Four posts carry the shaking mechanism of a bottle mixer above its electrics.

- They stand between a 5 mm steel floor and an 8 mm aluminium plate, with 97 mm between the faces, at the corners of a 150 mm square.
- Both plates have 6.6 mm holes on the post's axis. M6 × 16 screws come from below and M6 × 20 from above.
- The posts carry 10 kg, and a rocking moment of up to 7 N m, reversing at up to 8.3 Hz. The mechanism must not sway on them.
- They are also the only earth path from the mechanism to the floor.
- A fitter must be able to hold each post while its screws are tightened.
- Dry space; 160 a year.

Strength is no issue: 7 N m over 150 mm is 47 N, shared by two posts. What counts is stiffness and a broad seat. I use 17 mm hexagon bar in 6061, sawn, then faced to 97 mm and tapped.

With both ends clamped, one post resists sideways movement with 12EI/L³ = 12 × 69,000 × 5,020 / 97³, or about 4,500 N/mm. Four of them under 10 kg are far stiffer than the shaking calls for. The hexagon gives a spanner its hold without any milling.

Each end has an M6 thread 15 mm deep, drilled 18. The screws enter 11 and 12 mm, so they never bottom. The bar stays bare, since anodising would insulate the end faces and break the earth path. The floor's paint must be masked under the posts for the same reason.

The model, in build123d:

```python
"""Pillar."""

from build123d import *

PILLAR_FLATS = 17
PILLAR_L = 97
PILLAR_THREAD = 15
PITCH = {2.5: 0.45, 3: 0.5, 4: 0.7, 5: 0.8, 6: 1.0, 8: 1.25, 10: 1.5, 12: 1.75}
DOWN = (Align.CENTER, Align.CENTER, Align.MAX)
CUT = Mode.SUBTRACT
FLIP = Rot(180, 0, 0)


def hole(d, depth):
    Cylinder(d / 2, depth, align=DOWN, mode=CUT)


def blind_thread(d, depth):
    """A blind thread, drilled three pitches deeper."""
    hole(d, depth)
    hole(d - PITCH[d], depth + 3 * PITCH[d])


def hexagon(flats, height, z=0, mode=Mode.ADD):
    with BuildSketch(Plane.XY.offset(z)) as section:
        RegularPolygon(flats / 2, 6, major_radius=False)
    extrude(section.sketch, height, mode=mode)


with BuildPart() as pillar:
    hexagon(PILLAR_FLATS, PILLAR_L)
    with Locations(Pos(0, 0, PILLAR_L), FLIP):
        blind_thread(6, PILLAR_THREAD)

result = pillar.part
```
